At the outer end of a robot's wet mop roller, this part holds the roller's bearing still and closes the open end of the mop's housing; it comes out with the roller. Positions are from the roller axis, forward and up. The bearing is 6 x 13 x 5 mm, its outer side 1 mm inside the end of the 48 mm pile. The housing's roof runs through (19.7, 16), (14.7, 25.5), (-9, 25.5) and (-12, 22). Its end wall has a notch from 23 to 27.5 mm forward and 6.5 to 12.5 mm up that can stop the part from turning. A pull tab with a 3 mm stud is joined to the outer face at (-15.5, -9). The bearing carries up to 10 N, and striking a wall pushes the end in with 25 N. Always wet; 300,000 robots a year, one in each.

Constant water and a bearing fit point to glass-filled PBT, which holds its size when wet. The cap is a 2 mm plate with the bearing's spindle moulded on.

The spindle is 6.02 mm in diameter, a light press in the inner ring, and 4.9 mm long. That is 0.1 mm less than the bearing, so a 2.9 x 6.5 mm tapping screw and a 0.5 mm washer clamp the ring and not the plastic. An 8 mm shoulder, 1.5 mm high, holds the ring off the plate, whose inner face clears the pile by 0.5 mm. The screw hole is blind, with 1.5 mm left outside, so no water gets through.

The plate follows the roof with 0.15 mm of room, which grows to 0.34 mm on the front slope, and covers a 19 mm radius round the axis. A tongue on its front edge enters the notch and keeps the cap from turning. A 3.05 mm hole takes the tab's stud.

CAD program (build123d, mm):

```python
"""Roller cap, drawn in the robot's frame: x forward, y to its left, z up from the floor.

The roller's axis lies along y at x = -95, z = 24; the cap's outer face looks toward -y."""

from functools import cache
from build123d import *

DRAFT = 0.6
THIN = 2.0
LIGHT_PRESS = 0.02
PILOT = 2.3
ROLLER_X = -95
ROLLER_Z = 24
ROLLER_OUT = -126.5
FRONT_SHELF, CARRIER_TOP, REAR_SHELF = 42, 51.5, 48
CAP_KEY = (-72, -67.5, 30.5, 36.5)


def filled(wire):
    face = Face(wire)
    return Sketch([face if face.normal_at().Z > 0 else -face])


def outline(points, r=0):
    shape = filled(Wire.make_polygon(points))
    return filled(shape.face().fillet_2d(r, shape.vertices()).outer_wire()) if r else shape


def rect(x0, x1, y0, y1, r=0, grow=0):
    (x0, x1), (y0, y1) = sorted((x0, x1)), sorted((y0, y1))
    return outline([(x0 - grow, y0 - grow), (x1 + grow, y0 - grow), (x1 + grow, y1 + grow), (x0 - grow, y1 + grow)], r)


def disc(r, at=(0, 0)):
    return filled(Wire.make_circle(r, Plane((at[0], at[1], 0))))


def discs(r, places):
    return [disc(r, at) for at in places]


def faces_of(sketch):
    return [f for s in sketch for f in faces_of(s)] if isinstance(sketch, (list, tuple)) else list(sketch.faces())


def union(*sketches):
    first, *rest = faces_of(sketches)
    return Sketch(faces_of(first.fuse(*rest)))


def prism(sketch, a, b, draft=None, on=Plane.XY):
    """Extrusions from level a to level b that narrow on the way; walls up to 3 high have no draft."""
    draft = (DRAFT if abs(b - a) > 3.01 else 0) if draft is None else draft
    base, way, solids = on.offset(a), on.z_dir * (1 if b > a else -1), []
    for face in faces_of(sketch):
        solid = Solid.extrude(face.moved(base.location), way * abs(b - a))
        walls = [f for f in solid.faces() if abs(f.normal_at().dot(way)) < 0.5]
        solids.append(solid.draft(walls, Plane(base.origin, z_dir=way), draft) if draft else solid)
    return solids


def prism_y(sketch, a, b, draft=None):
    """The same for a sketch in (x, z), from y = a to y = b."""
    return prism(sketch, -a, -b, draft, Plane.XZ)


def solids_of(things):
    return [s for t in things for s in solids_of(t)] if isinstance(things, (list, tuple)) else list(things.solids())


def put(*things):
    add(solids_of(things))


def take(*things):
    add(solids_of(things), mode=Mode.SUBTRACT)


def pins_y(d, places, a, b):
    return prism_y(discs(d / 2, places), a, b, 0)


ROLLER_AT = (ROLLER_X, ROLLER_Z)
ROOF_LINE = ((-75.3, FRONT_SHELF - THIN), (-80.3, CARRIER_TOP - THIN), (-104, CARRIER_TOP - THIN), (-107, REAR_SHELF - THIN))
CATCH_AT = (-110.5, 15)
BEARING_Y = ROLLER_OUT + 1


@cache
def make_roller_cap():
    top = [(x + dx, z - 0.15) for (x, z), dx in zip(ROOF_LINE, (-0.3, -0.2, 0.1, 0.1))]
    shape = union(disc(19, ROLLER_AT), disc(3.6, CATCH_AT), rect(-80, *CAP_KEY[1:], 0, -0.15), outline([(-77, 26), *top, (-112, top[-1][1]), (-113, 28)]))
    with BuildPart() as cap:
        put(prism_y(shape, -129, ROLLER_OUT - 0.5), prism_y(disc(4, ROLLER_AT), ROLLER_OUT - 0.5, BEARING_Y), pins_y(6 + LIGHT_PRESS, [ROLLER_AT], BEARING_Y, BEARING_Y + 4.9))
        take(prism_y(disc(PILOT / 2 + 0.04, ROLLER_AT), BEARING_Y + 5, -127.5), pins_y(3.05, [CATCH_AT], -130, -126))
    return cap.part


result = make_roller_cap()
```
